Design the rear support for a crawler's removable belly plate. Datum: the fixing bolt's axis, at the plate's underside.
- The belly plate is 2 mm thick, lies on top of this part and is held by one M8 bolt from above. Nobody can reach underneath to hold a nut.
- The frame's vertical wall is 23 outboard of the bolt and has to carry this part.
- The belly plate has a downward fold at its front and slides in from the rear. The fold passes 39 inboard of the bolt, so stay clear of it.
- Nothing may hang more than 14 below the plate's underside.
- Load: 450 N up or down at the bolt, when the belly rides on a stone.
- Wet manure. 600 a year.

With no access for a nut, the thread has to be in the bracket. An 8 mm S235 plate gives an M8 thread one diameter of engagement and hangs 8 below the floor, inside the 14 allowed.

The bracket is a flat tongue 36 wide. At the wall, 450 N × 23 mm = 10.4 N m on a section of 36 × 8 gives 27 MPa, so it needs no rib. It runs 16 past the bolt on the inboard side, which leaves 23 to the path of the sliding fold. The two inboard corners are rounded to 8, and the outboard edge is straight for the weld.

The outline is laser-cut, then the hole is drilled 6.8 and tapped. The thread is masked when the frame is coated.

The model, in CadQuery:

```python
"""Floor bracket."""

import cadquery as cq

SHEET = 3
ARM_T = 8
BRACKET_T = ARM_T
HALF_W = 280
WALL_IN = HALF_W - SHEET
REAR_BOLT = (254, 284)
BRACKET_W = 36

bolt = REAR_BOLT

reach = WALL_IN - bolt[0]
result = (
    cq.Workplane("XY", origin=(-16, 0, -BRACKET_T))
    .box(reach + 16, BRACKET_W, BRACKET_T, centered=(False, True, False))
    .edges("|Z and <X")
    .fillet(8)
    .faces(">Z")
    .workplane(origin=(0, 0, 0))
    .hole(2 * 4)
)
```
